This part guides both jaws of a gripper and closes the cylinder. Datum: centre of the joint face; X along jaw travel, Z toward the jaws.
- Two jaws side by side, 12.6 mm thick together, z 5.9 to 18, moving within x ±16. Crossed rollers 1.5 × 1.4 mm at y ±6.4, z 9 and 14.2.
- Each jaw: 105 N along Z; 1.5, 2.25, 3.0 Nm about X, Y, Z.
- Cylinder: 32 × 22 mm face, 16 mm bore, O-ring 16 × 1 in a recess at the bore's mouth, 18.6 mm in diameter and 0.8 mm deep. Piston stops at z −3 with 160 N.
- M2.5 screws at (8.6, −7.9) and (−8.2, 7.9), to z 3.7; 2.5 mm dowel at (−8.6, −7.9), to z 2.5.
- Rod 5.97 mm, bush 6 × 10 × 6, quad ring 6 × 1.5.
- Carrier screws along Y: x ±12.7, z 3, M4 from +Y or M3 from −Y; M3 at x ±5, z 3.7 from −Y.
- Fingers pass above z 18.5.
- 3,000 a year.

Rollers need hard, true grooves, so I mill the housing from 16MnCr5, case-harden it and grind the raceways in the piece itself. The channel is 13 mm wide, which leaves 0.2 mm beside each jaw. Each groove has a slit at its root for the grinding wheel and a 0.3 mm lead-in at both ends, so that rollers can be pushed in. Behind the slits 3.4 mm of wall remains.

The channel floor is at z 5.7: 0.2 mm under the jaws, and 0.7 mm above the M4 threads.

A turned spigot, 15.97 mm in diameter and 3 mm long, centres the cylinder, and its end face stops the piston. The rod's quad ring sits in an open gland 8.6 mm wide that the bush closes, so the ring is pushed in straight from the channel instead of being folded into a closed groove.

CAD program (CadQuery, mm):

```python
"""Guide housing."""

import math
import cadquery as cq

WIDTH, DEPTH = 32, 22
HOUSING_H = 18
CORNER = 0.8  # chamfer on the four corners along Z
TOP_BEVEL = 1.6
END_BREAK, SEAM_BREAK = 0.3, 0.2
LEAD_IN = 0.3
TAP_DRILL = {2.5: 2.05, 3: 2.5, 4: 3.3, 5: 4.2}
THREAD_LEAD = 0.3  # countersink, over the thread's diameter
DRILL_POINT = 140
CHANNEL_W, CHANNEL_FLOOR, CHANNEL_R = 13, 5.7, 0.5
GAP = 0.2  # between slide and wall, slide and slide, slide and floor
ROW_MID, ROW_SPAN = 11.6, 5.2
ROW_Z = (ROW_MID - ROW_SPAN / 2, ROW_MID + ROW_SPAN / 2)
OUTER_ROW_Y = (CHANNEL_W - GAP) / 2
ROLLER_D = 1.5
RACE = ROLLER_D  # across the flanks of two facing V grooves; the rollers' grade sets the preload
RACE_DEPTH = RACE / math.sqrt(2)  # from the middle of a row to the root of its groove
RELIEF_DEPTH = RACE_DEPTH + 0.1  # each root is relieved, for the grinding wheel and the rollers' corners
RELIEF_SLIT = 0.4
MOUTH_R = 0.4  # at the root of a raceway's lead-in
CROSS_X, CROSS_Z, CROSS_M, CROSS_THREAD = 12.7, 3, 4, 8
CROSS_SINK, CROSS_PLAIN_SINK = 4.5, 4
SIDE_X, SIDE_Z, SIDE_M, SIDE_THREAD, SIDE_DRILLED, SIDE_SINK = 5, 3.7, 3, 4.5, 5.5, 3.5
BORE = 16
BUSH_D = 10
BUSH_L = 6
BUSH_SUNK = 0.05
BUSH_Z = CHANNEL_FLOOR - BUSH_SUNK - BUSH_L
GLAND_D = 8.6
GLAND_L = 1.85
GLAND_LEAD = 0.2
GLAND_FLOOR, ROD_HOLE = BUSH_Z - GLAND_L, 6.2
SPIGOT_L, SPIGOT_PLAY, SPIGOT_ROOT_R = 3, 0.03, 0.5
BODY_X, BODY_X_BY_PORT, BODY_Y, BODY_M = 8.6, 8.2, 7.9, 2.5
BODY_SCREWS = [(BODY_X, -BODY_Y), (-BODY_X_BY_PORT, BODY_Y)]
BODY_THREAD = 4.5
BODY_DRILLED = 5.4
DOWEL_AT = (-BODY_X, -BODY_Y)
DOWEL_D = 2.5
DOWEL_LOOSE = DOWEL_D + 0.03
DOWEL_DRILLED = 4.2


def drilled(d, depth, thread=0, thread_depth=0, sink=0, angle=DRILL_POINT):
    """The room of a drilled hole that runs down from the origin, with its point, its thread and a 90 degree countersink."""
    point = d / 2 * math.tan(math.radians(90 - angle / 2))
    r = (thread or d) / 2
    mouth = [(sink / 2, 0), (r, r - sink / 2)] if sink else [(r, 0)]
    step = [(r, -thread_depth), (d / 2, -thread_depth)] if thread else []
    return (
        cq.Workplane("XZ")
        .polyline([(0, 0), *mouth, *step, (d / 2, -depth), (0, -depth - point)])
        .close()
        .revolve(360, (0, 0, 0), (0, 1, 0))
    )


def tapped(m, thread_depth, depth, sink=0, angle=DRILL_POINT):
    return drilled(TAP_DRILL[m], depth, m, thread_depth, sink or m + THREAD_LEAD, angle)


def raceway_mouth():
    """The room of the lead-in at a raceway's end, along +X from the middle of its row."""
    profile = cq.Sketch().rect(RACE + 2 * LEAD_IN, RACE + 2 * LEAD_IN, angle=45).vertices().fillet(MOUTH_R)
    return cq.Workplane("YZ").placeSketch(profile).extrude(LEAD_IN, taper=45)


def mouth(at, outward):
    """The place of a hole that starts at this point of a face."""
    return cq.Location(cq.Plane(at, normal=outward))


cross_hole = tapped(CROSS_M, CROSS_THREAD, DEPTH, CROSS_SINK)
cross_sink = drilled(TAP_DRILL[CROSS_M], 1, sink=CROSS_PLAIN_SINK)
side_hole = tapped(SIDE_M, SIDE_THREAD, SIDE_DRILLED, SIDE_SINK)
body_hole = tapped(BODY_M, BODY_THREAD, BODY_DRILLED)
dowel_hole = drilled(DOWEL_LOOSE, DOWEL_DRILLED, sink=DOWEL_D + 2 * LEAD_IN)
lead_in = raceway_mouth()
spigot_r = (BORE - SPIGOT_PLAY) / 2

housing = (
    cq.Workplane("XY")
    .box(WIDTH, DEPTH, HOUSING_H, centered=(True, True, False))
    .edges("|Z")
    .chamfer(CORNER)
    .faces("<Z")
    .edges()
    .chamfer(SEAM_BREAK)
)

# Broken top ends, bevels, the channel with its lead-ins, and the four raceways
end_breaks = (
    cq.Workplane("XZ")
    .pushPoints([(-WIDTH / 2, HOUSING_H), (WIDTH / 2, HOUSING_H)])
    .polygon(4, 2 * END_BREAK)
    .extrude(DEPTH, both=True)
)
bevels = (
    cq.Workplane("YZ")
    .pushPoints([(-DEPTH / 2, HOUSING_H), (DEPTH / 2, HOUSING_H)])
    .polygon(4, 2 * TOP_BEVEL)
    .extrude(WIDTH, both=True)
)
channel = (
    cq.Workplane("YZ", origin=(0, 0, CHANNEL_FLOOR + HOUSING_H / 2))
    .placeSketch(cq.Sketch().rect(CHANNEL_W, HOUSING_H).vertices().fillet(CHANNEL_R))
    .extrude(WIDTH, both=True)
)
channel_breaks = (
    cq.Workplane("YZ")
    .pushPoints([(-CHANNEL_W / 2, HOUSING_H), (CHANNEL_W / 2, HOUSING_H)])
    .polygon(4, 2 * LEAD_IN)
    .extrude(WIDTH, both=True)
)
rows = cq.Workplane("YZ", origin=(0, 0, ROW_MID)).rarray(2 * OUTER_ROW_Y, ROW_SPAN, 2, 2)
raceways = rows.polygon(4, 2 * RACE_DEPTH).extrude(WIDTH, both=True)
rows = cq.Workplane("YZ", origin=(0, 0, ROW_MID)).rarray(2 * OUTER_ROW_Y, ROW_SPAN, 2, 2)
reliefs = rows.rect(2 * RELIEF_DEPTH, RELIEF_SLIT).extrude(WIDTH, both=True)
for room in (end_breaks, bevels, channel, channel_breaks, raceways, reliefs):
    housing = housing.cut(room)

# Chamfer round each end of the channel, and the rollers' lead-ins
channel_end = (
    cq.Workplane("YZ", origin=(-WIDTH / 2, 0, CHANNEL_FLOOR - LEAD_IN + HOUSING_H / 2))
    .placeSketch(cq.Sketch().rect(CHANNEL_W + 2 * LEAD_IN, HOUSING_H).vertices().fillet(CHANNEL_R + LEAD_IN))
    .extrude(LEAD_IN, taper=45)
)
row_ends = [lead_in.translate((-WIDTH / 2, y, z)) for y in (-OUTER_ROW_Y, OUTER_ROW_Y) for z in ROW_Z]
for room in (channel_end, *row_ends):
    housing = housing.cut(room).cut(room.mirror("YZ"))

# Spigot that centres the cylinder block and stops the piston
root_mid = SPIGOT_ROOT_R * (1 - math.sqrt(0.5))
spigot = (
    cq.Workplane("XZ")
    .moveTo(0, 0)
    .lineTo(spigot_r + SPIGOT_ROOT_R, 0)
    .threePointArc((spigot_r + root_mid, -root_mid), (spigot_r, -SPIGOT_ROOT_R))
    .lineTo(spigot_r, LEAD_IN - SPIGOT_L)
    .lineTo(spigot_r - LEAD_IN, -SPIGOT_L)
    .lineTo(0, -SPIGOT_L)
    .close()
    .revolve(360, (0, 0, 0), (0, 1, 0))
)
housing = housing.union(spigot)

# Clearance hole for the rod, gland for its seal and seat for its bush, which both go in from the channel
rod_room = (
    cq.Workplane("XZ")
    .polyline([
        (0, -SPIGOT_L), (ROD_HOLE / 2, -SPIGOT_L), (ROD_HOLE / 2, GLAND_FLOOR),
        (GLAND_D / 2, GLAND_FLOOR), (GLAND_D / 2, BUSH_Z - GLAND_LEAD), (GLAND_D / 2 + GLAND_LEAD, BUSH_Z),
        (BUSH_D / 2, BUSH_Z), (BUSH_D / 2, CHANNEL_FLOOR - LEAD_IN), (BUSH_D / 2 + LEAD_IN, CHANNEL_FLOOR), (0, CHANNEL_FLOOR),
    ])
    .close()
    .revolve(360, (0, 0, 0), (0, 1, 0))
)
housing = housing.cut(rod_room)

# Cross holes: M4 from one side, clearance for M3 from the other; two blind M3 holes between them
holes = []
for s in (-1, 1):
    holes.append((cross_hole, mouth((s * CROSS_X, DEPTH / 2, CROSS_Z), (0, 1, 0))))
    holes.append((cross_sink, mouth((s * CROSS_X, -DEPTH / 2, CROSS_Z), (0, -1, 0))))
    holes.append((side_hole, mouth((s * SIDE_X, -DEPTH / 2, SIDE_Z), (0, -1, 0))))
# Body screws and dowel
for x, y in BODY_SCREWS:
    holes.append((body_hole, mouth((x, y, 0), (0, 0, -1))))
holes.append((dowel_hole, mouth((*DOWEL_AT, 0), (0, 0, -1))))
for hole, place in holes:
    housing = housing.cut(cq.Workplane(obj=hole.val().moved(place)))

result = housing
```
